A small toy car carries drive along each side by spur gears. This gear passes it from a driving pinion to a wheel gear. 800,000 are needed a year.

- Driving pinion: nylon, 12 teeth, module 0.5, 20 degrees, profile shift +0.25, axis 10 mm away.
- Wheel gear: nylon, 32 teeth, shift +0.1, axis 15 mm away on the opposite side.
- It turns on a fixed nylon stub, 3 mm across and 2.6 mm long, that stands on a cover.
- From the cover's face, the wheel gear's teeth run from 0.4 to 2.6 mm and the pinion's from 0.35 to 3.35 mm.
- A fixed keeper faces the cover 2.75 mm from it, touching between 4.4 and 6.6 mm from the stub's axis.
- Worst tooth load 3.6 N at each mesh, at motor stall; about 1,140 rpm running, greased.

The centre distances settle the tooth count: (12 + 28) x 0.25 = 10 mm and (28 + 32) x 0.25 = 15 mm, so it has 28 teeth. A shift of -0.25 balances the pinion's +0.25.

Both mating gears and the stub are nylon, so I mould this one in acetal to avoid nylon running on itself. The two tooth loads add to 7.2 N on the stub, only 1 MPa over the 3.16 mm bore.

The teeth are 2.2 mm wide to match the wheel gear. A hub stands 0.25 mm proud toward the cover, so thrust rubs on a small ring and not on the teeth. Overall length is 2.45 mm, which leaves 0.3 mm of float. The other face is flat, because the keeper touches it.

A 1 mm recess between hub and rim leaves a 1.2 mm web, close to the rim's own thickness. The gate sits in it, below the running faces.

The model, in CadQuery:

```python
"""Idler. z runs along its axis toward the cover: its flat face lies at z = 0, and the cover's face at z = 2.6."""

import math
import cadquery as cq

WALL = 1.2
DRAFT = 0.6  # degrees, on the hub's raised ring; the bore has none
MODULE, PRESSURE_ANGLE, BACKLASH = 0.5, 20, 0.1
PINION_Z, CROWN_Z, STEP_Z, IDLER_Z, WHEEL_GEAR_Z = 8, 36, 12, 28, 32
SHIFT = {PINION_Z: 0.45, CROWN_Z: -0.55, STEP_Z: 0.25, IDLER_Z: -0.25, WHEEL_GEAR_Z: 0.1}  # the driving pinion is STEP_Z; PINION_Z and CROWN_Z are gears elsewhere in the train
ADDENDUM = {PINION_Z: 0.85, CROWN_Z: 1.05, STEP_Z: 1, IDLER_Z: 1.1, WHEEL_GEAR_Z: 1}  # long enough to stay in mesh with all the play taken up
OUTER_Y = 14.9
COVER_Y = 17.5
FACE_W = 2.2
END_FLOAT = 0.15
STUB_D = 3


def teeth(count):
    """The outline of an involute gear, with a tooth on +x."""
    pitch, shift, angle = MODULE * count / 2, SHIFT[count], math.radians(PRESSURE_ANGLE)
    base, root = pitch * math.cos(angle), pitch - MODULE * (1.35 - shift)
    tip = pitch + MODULE * (shift + ADDENDUM[count])
    thick = MODULE * (math.pi / 2 + 2 * shift * math.tan(angle)) - BACKLASH / 2

    def flank(r, middle, side):
        roll = math.acos(min(base / r, 1))
        turn = middle + side * (thick / (2 * pitch) + math.tan(angle) - angle - math.tan(roll) + roll)
        return r * math.cos(turn), r * math.sin(turn)

    start = max(base, root)
    halfway = 0.6 * start + 0.4 * tip
    outline = cq.Workplane("XY").moveTo(*flank(start, 0, -1))
    for k in range(count):
        middle, after = 2 * math.pi * k / count, 2 * math.pi * (k + 1) / count
        outline = (
            outline.threePointArc(flank(halfway, middle, -1), flank(tip, middle, -1))
            .lineTo(*flank(tip, middle, 1))
            .threePointArc(flank(halfway, middle, 1), flank(start, middle, 1))
        )
        gap = [flank(r, middle, 1) for r in sorted({start, root}, reverse=True)] + [flank(r, after, -1) for r in sorted({start, root})]
        for point in gap[1:]:
            outline = outline.lineTo(*point)
    return outline.close()


def web_recess(count, hub_d):
    """The ring between a gear's hub and its rim; the gate lies in it."""
    return cq.Workplane("XY", origin=(0, 0, WALL)).circle(MODULE * count / 2 - 2.1).circle(hub_d / 2).extrude(FACE_W)


def make_idler():
    top = COVER_Y - END_FLOAT - OUTER_Y
    ring = cq.Workplane("XY", origin=(0, 0, FACE_W)).circle(5.2 / 2).extrude(top - FACE_W, taper=DRAFT)
    return (
        teeth(IDLER_Z)
        .extrude(FACE_W)
        .cut(web_recess(IDLER_Z, 5.6))
        .union(ring)
        .faces(">Z")
        .workplane(origin=(0, 0, 0))
        .hole(STUB_D + 0.16)
        .faces(">Z")
        .edges(cq.selectors.RadiusNthSelector(0))
        .chamfer(0.3)
    )


result = make_idler()
```
